- Closes the open end of a pivot on a palletizing robot's levelling link, against carton dust and loss of grease.
- Datum: the eye's machined face, on the pivot's axis.
- Eye: cast iron, at least 66 mm across, with a bore of 42 mm (41.96 where a bearing is pressed in).
- Inside, a locknut 32 mm across stands up to 4.6 mm out of the face, and the pin's end up to 6 mm. They may turn against the cap.
- No load but knocks from hands and tools.
- It must come off for resetting the bearings.
- Visible from outside; 5 to 45 °C.
- Four per robot, 480 a year.

The pin stands 6 mm out of the eye, so a flat lid won't do. The cap is 9 mm thick and hollowed to 7 mm above the face, which leaves 1 mm over the pin and a 2 mm roof. The hollow is 36 mm wide, 2 mm clear all round the nut.

A rim 41.9 mm across dips 2 mm into the bore and centres the cap in either bore size.

The outside is 62 mm, inside the eye's 66 mm, so no edge overhangs. Four M4 screws sit on 51 mm, between bore and rim. Their heads are sunk 4.5 mm and don't catch on sleeves or cables.

The part is round and unloaded, and 480 a year is few for a mould, so it is turned from 6061-T6 bar and drilled. Tumbling breaks the edges before the black paint. The rim and the face that lies on the eye are masked: in the 41.96 mm bore the rim has only 0.06 mm of play, and a coat 0.03 mm thick would fill it.

CAD program (build123d, mm):

```python
"""Rear cap."""

from collections import namedtuple
from math import cos, hypot, radians, sin, tan
from build123d import *

STOCK = 3
LEAD_IN = 0.8
CLEARANCE = {3: 3.4, 4: 4.5, 5: 5.5, 6: 6.6, 8: 9, 10: 11, 12: 13.5, 16: 17.5}
HEAD_SEAT = {4: 7.5, 5: 9.5, 6: 11, 8: 14, 10: 17.5, 12: 19, 16: 26}
DRILL_POINT = 140


def polar(r, angle):
    return r * cos(radians(angle)), r * sin(radians(angle))


def ring(pcd, count, start=0):
    return tuple(polar(pcd / 2, start + 360 * k / count) for k in range(count))


CAP_T = 9
CAP_PILOT = 2
CAP_HOLLOW = 7
LINK_BEARING = (20, 42, 15)
REAR_CAP = (62, ring(51, 4, 45))


def outline(*corners):
    """A face through corners (x, y) or (x, y, radius)."""
    points, ends = [Vector(c[0], c[1]) for c in corners], []
    for k, (p, corner) in enumerate(zip(points, corners)):
        a, b = (points[k - 1] - p).normalized(), (points[(k + 1) % len(points)] - p).normalized()
        r, half = corner[2] if len(corner) > 2 else 0, radians(a.get_angle(b)) / 2
        ends.append((p + a * (r / tan(half)), p + (a + b).normalized() * (r / sin(half) - r), p + b * (r / tan(half))) if r else (p,))
    edges = []
    for here, there in zip(ends, ends[1:] + ends[:1]):
        if len(here) > 1:
            edges.append(Edge.make_three_point_arc(*here))
        edges.append(Edge.make_line(here[-1], there[0]))
    face = Face(Wire(edges))
    return face if face.normal_at().Z > 0 else -face


def patch(x0, x1, y0, y1, r=0):
    return outline((x0, y0, r), (x1, y0, r), (x1, y1, r), (x0, y1, r))


def disc(r, at=(0, 0)):
    return Face(Wire.make_circle(r)).moved(Location(at))


def prism(face, z0, z1):
    return Solid.extrude(face.moved(Location((0, 0, z0))), (0, 0, z1 - z0))


def turned(*corners):
    """A round body about Z through corners (radius, z) or (radius, z, fillet)."""
    return Solid.revolve(Plane.XZ * outline(*corners), 360, Axis.Z)


def upper(z, at=(0, 0)):
    """A face that looks along +Z."""
    return Plane((*at, z))


Facing = namedtuple("Facing", "name plane size")  # size: a diameter, or (width, height)
Bore = namedtuple("Bore", "name plane steps")  # steps: (diameter, depth), each narrower and deeper than the last
Holes = namedtuple("Holes", "name plane spots d depth thread thread_depth seat seat_depth reamed fine", defaults=(0, 0, 0, 0, False, 0))  # fine: a pitch that isn't the coarse one


def cleared(name, plane, spots, screw, depth, sunk=None):
    return Holes(name, plane, spots, CLEARANCE[screw], depth + 1, seat=HEAD_SEAT[screw] if sunk else 0, seat_depth=sunk or 0)


def bore_profile(steps):
    """The wall of a stepped bore from its mouth down, with a lead-in at each step."""
    wall, top = [], 0
    for d, depth in steps:
        wall += [(d / 2 + LEAD_IN, -top), (d / 2, -top - LEAD_IN), (d / 2, -depth)]
        top = depth
    return wall


def hole_profile(holes):
    r, top = max(holes.d, holes.thread) / 2, -holes.seat_depth
    wall = [(holes.seat / 2, 0), (holes.seat / 2, top), (r, top)] if holes.seat else [(r + 0.4, 0), (r, -0.4)] if holes.reamed else [(r, 0)]
    if holes.thread:
        wall += [(r, -holes.thread_depth), (holes.d / 2, -holes.thread_depth)]
    return wall + [(holes.d / 2, -holes.depth), (0, -holes.depth - holes.d / 2 / tan(radians(DRILL_POINT / 2)))]


def removed(feature):
    """The metal that a feature takes away."""
    if isinstance(feature, Facing):
        size = feature.size
        area = patch(-size[0] / 2, size[0] / 2, -size[1] / 2, size[1] / 2, 9) if isinstance(size, tuple) else disc(size / 2)
        return [prism(area, 0, 3 * STOCK)]
    if isinstance(feature, Bore):
        wall = bore_profile(feature.steps)
        return [turned((0, 0), *wall, (0, wall[-1][1]))]
    hole = turned((0, 0), *hole_profile(feature))
    return [hole.moved(Location(spot)) for spot in feature.spots]


def machine(*features):
    """Cuts the features from the part that is being built: faces first, then bores and holes."""
    for kinds in (Facing, (Bore, Holes)):
        if cuts := [f.plane.location * cut for f in features if isinstance(f, kinds) for cut in removed(f)]:
            add(cuts, mode=Mode.SUBTRACT)


def chamfered(*steps):
    """An outside from steps (diameter, top, bottom), with a lead-in on every edge that stands out."""
    wall = []
    for k, (d, top, bottom) in enumerate(steps):
        r, above, below = d / 2, steps[k - 1][0] if k else 0, steps[k + 1][0] if k + 1 < len(steps) else 0
        up, down = (rise if rise < LEAD_IN + 0.3 else LEAD_IN for rise in ((d - above) / 2, (d - below) / 2))
        wall += [(r - up, top), (r, top - up)] if up > 0.1 else [(r, top)]
        wall += [(r, bottom + down), (r - down, bottom)] if down > 0.1 else [(r, bottom)]
    return [p for k, p in enumerate(wall) if not k or hypot(p[0] - wall[k - 1][0], p[1] - wall[k - 1][1]) > 1e-6]


def spun(outside, bore=None):
    bore = bore or [(0, outside[0][1]), (0, outside[-1][1])]
    with BuildPart() as piece:
        with BuildSketch(Plane.XZ):
            add(outline(*outside, *bore[::-1]))
        revolve(axis=Axis.Z)
    return piece.part


def cap_profiles(cap, pilot):
    """z = 0 on the eye's face; the hollow clears the pin's nut."""
    return chamfered((cap[0], CAP_T, 0), (pilot - 0.1, 0, -CAP_PILOT)), [(0, CAP_T), (0, CAP_HOLLOW), (pilot / 2 - 3, CAP_HOLLOW), (pilot / 2 - 3, -CAP_PILOT)]


def cap_holes(cap):
    return cleared("screws", upper(CAP_T), cap[1], 4, CAP_T, sunk=4.5)


size = REAR_CAP
pilot = LINK_BEARING[1]

with BuildPart() as piece:
    add(spun(*cap_profiles(size, pilot)))
    machine(cap_holes(size))

result = piece.part
```
